- Keeps two ball bearings apart on the fixed axle of a track idler.
- Datum: middle plane of the inner bearing. The outer one's middle plane is 344 mm further out.
- Each bearing is 30.2 mm wide, with an inner ring of 45 mm bore and 60 mm outside. Only the inner rings may be touched.
- The axle is 44.96 mm in diameter and does not turn.
- Next to the inner bearing, a hub with a 70 mm bore turns round the part.
- An end bolt clamps rings and spacer together with up to 80 kN.
- It must slide on by hand at a depot.
- 100 a year, outdoors.

Length is the one dimension that matters: 344 − 30.2 = 313.8 mm, with both ends square, or the clamp force would tilt the bearing rings. A saw cut is not true enough, so a piece of tube is faced to length on the lathe.

The tube is 54 mm outside with a 4 mm wall. Its 46 mm bore leaves about 0.5 mm all round the axle, so it slides on by hand. Its outside stays 3 mm inside the edge of the inner ring, clear of the seals, and 8 mm from the turning hub.

The ring section is 628 mm². At 80 kN that makes 127 MPa, about half the yield of S235, so nothing better is needed. The end faces stay free of paint, because paint under a clamped bearing would settle and loosen the bolt.

The model, in build123d:

```python
"""Idler spacer. It runs outward along z from its inner end, z = 0, which lies 15.1 mm further out than the brief's datum."""

from build123d import *

SIDES = (-1, 1)
TRACK_X, CHAIN_X = 600, 172
SPROCKET_T = 10
SPIGOT_H = 10
IDLER_BEARING_W = 30.2
SPACER_D, SPACER_WALL = 54, 4
UNIT_RING = (3, 52)
HULL_X = 300
FINAL_X = 245
FINAL_TOOTH_W = 11
HUB_XS = [TRACK_X + k * CHAIN_X - SPROCKET_T / 2 for k in SIDES]  # where the sprockets lie on their hubs
DRIVE_HUB_L = HUB_XS[0] - HULL_X - UNIT_RING[1]
CHAIN_WHEEL_X = FINAL_X + FINAL_TOOTH_W / 2  # outer face of chain wheel and pinion
SPACER_LS = {"bearing": HULL_X + UNIT_RING[0] - CHAIN_WHEEL_X, "drive": 2 * CHAIN_X - DRIVE_HUB_L - SPIGOT_H, "idler": 2 * CHAIN_X - IDLER_BEARING_W}
diameter = SPACER_D
wall = SPACER_WALL
length = SPACER_LS["idler"]
start_mitre = 0

with BuildPart() as tube:
    with BuildSketch(Plane.XY.offset(-diameter * bool(start_mitre))):
        Circle(diameter / 2)
        Circle(diameter / 2 - wall, mode=Mode.SUBTRACT)
    extrude(amount=length + diameter * bool(start_mitre))
    if start_mitre:
        split(bisect_by=Plane.XY.rotated((0, -start_mitre, 0)))

result = tube.part
```
